- The longest feather in the crest of a classroom robot bird. Other models will use the same piece as a light beam.
- Datum: the root hole. One M3 screw holds the feather there, flat against an 8 mm wide steel bracket.
- Two shorter feathers bolt to it with M3 screws 10 and 20 mm from the root, one on each face, fanned 56.5 and 34.5 degrees away from it.
- The crest should reach at least 70 mm behind the root.
- As a beam it must accept M3 screws every 10 mm.
- A pupil's finger may push the tip sideways with 5 N; it must not break.
- Indoors, handled by children. 10,000 a year.

Eight 3.2 mm holes at 10 mm pitch cover both jobs. With 4 mm beyond the end holes the strip is 78 mm long and reaches 74 mm behind its root. It is 8 mm wide, like the bracket it sits on.

I cut it from 1.6 mm FR4, drilled in stacked panels and then routed out. Small tabs hold it in the panel until it is snapped free. Each tab sits in a recess 0.7 mm deep, so its broken stub does not stand proud of the edge.

The sideways push decides the strength. At the root hole the section is 4.8 x 1.6² / 6 = 2.05 mm³, so 5 N at the tip, 74 mm out, gives 180 MPa. Where a recess comes near a hole the width falls to 4.1 mm, but the lever is shorter there and the stress is about the same. Glass-epoxy laminate carries that. A push in the strip's own plane turns it on its screw instead.

The part in build123d (millimetres):

```python
"""Strip 8. The origin is the middle of its lower face; the root hole is at x = -35, and the tip points to +x."""

from build123d import *

PITCH = 10
HOLE = 3.2
MARGIN = 4                          # last hole to the edge
LAMINATE = 1.6
FRAME_CORNER = 0.8
TAB_LENGTH, TAB_DEPTH, TAB_PLACE = 5, 0.7, 0.28     # recesses left by the panel's break-off tabs; place as a share of the length
PIN_HOLE = 1
PH_HOLE = 0.75


def row(count, pitch=PITCH):
    return [pitch * (k - (count - 1) / 2) for k in range(count)]


def laminate(size, corner, holes, lead_holes=(), fine_holes=(), tabs=False):
    length, width = size
    with BuildPart() as plate:
        with BuildSketch():
            RectangleRounded(length, width, corner)
            if tabs:
                with GridLocations(2 * round(TAB_PLACE * length), width + 1, 2, 2):
                    RectangleRounded(TAB_LENGTH, 2 * TAB_DEPTH + 1, TAB_DEPTH, mode=Mode.SUBTRACT)
            with Locations(*holes):
                Circle(HOLE / 2, mode=Mode.SUBTRACT)
            for spots, d in ((lead_holes, PIN_HOLE), (fine_holes, PH_HOLE)):
                if spots:
                    with Locations(*spots):
                        Circle(d / 2, mode=Mode.SUBTRACT)
        extrude(amount=LAMINATE)
    return plate.part


xs = row(8)
ys = [0]
corner = FRAME_CORNER
tabs = True

result = laminate((2 * (max(xs) + MARGIN), 2 * (max(ys) + MARGIN)), corner, [(x, y) for x in xs for y in ys], tabs=tabs)
```
